Distance piece for a gear drive's dust cover, four per drive and two drives per machine: 2,400 a year.

One end stands on the flat face of an aluminium plate. There an M4 stud comes through the plate and projects 6 mm. The cover's sheet lid must sit 99.5 mm from that face; an M4 screw holds it from outside and reaches 6.5 mm past the lid's inner side. The cover's side wall runs as close as 11.5 mm to the post's axis.

It carries only the cover and the odd knock from a knee. Fitters take the lid off for service, and the post should stay on the plate when they do. Indoors, enclosed.

A plain post of hexagon bar, 10 mm across flats and 99.5 mm long, sets the lid's distance by its two faced ends. Its corners stay 5.7 mm clear of the cover's wall, and round M4 it leaves at least 3 mm of metal.

Each end is tapped M4, 11 mm deep. The stud needs 6 mm and the screw 6.5 mm, so neither bottoms, and the two ends are alike: the post can't be fitted the wrong way round.

The hexagon is there to keep the post on the plate. Both its threads loosen the same way, so a tight lid screw can turn a loosely fitted post off its stud, and round bar would give a spanner no hold to tighten it there. The post goes onto the stud with a spanner and high-strength thread lock, and the lid's screw gets a weaker one or none.

The load is slight, so I take 6061 bar. It is light, cuts fast on a lathe at this quantity and needs no coating inside a closed cover. The bar's own skin is left as it is; only the ends are faced, drilled and tapped.

The model, in CadQuery:

```python
"""Cover post."""

import math

import cadquery as cq

TUBE = 28
HALF = 315  # side frames, from the centre plane
LUG_T = 6
CHASSIS_T = 10
COVER_X = 184
COVER_T = 1.5
POST_FLATS = 10  # hexagon bar, so a spanner can tighten it on its stud
R = TUBE / 2
CHASSIS_OUT = HALF - R - LUG_T
CHASSIS_IN = CHASSIS_OUT - CHASSIS_T
INNER_BAND = CHASSIS_IN - COVER_X - COVER_T

POST_THREAD = 11

post = (
    cq.Workplane("XY")
    .polygon(6, POST_FLATS / math.cos(math.pi / 6))
    .extrude(INNER_BAND)
    .faces("<Z")
    .workplane()
    .hole(4, POST_THREAD)
    .faces(">Z")
    .workplane()
    .hole(4, POST_THREAD)
)

result = post
```
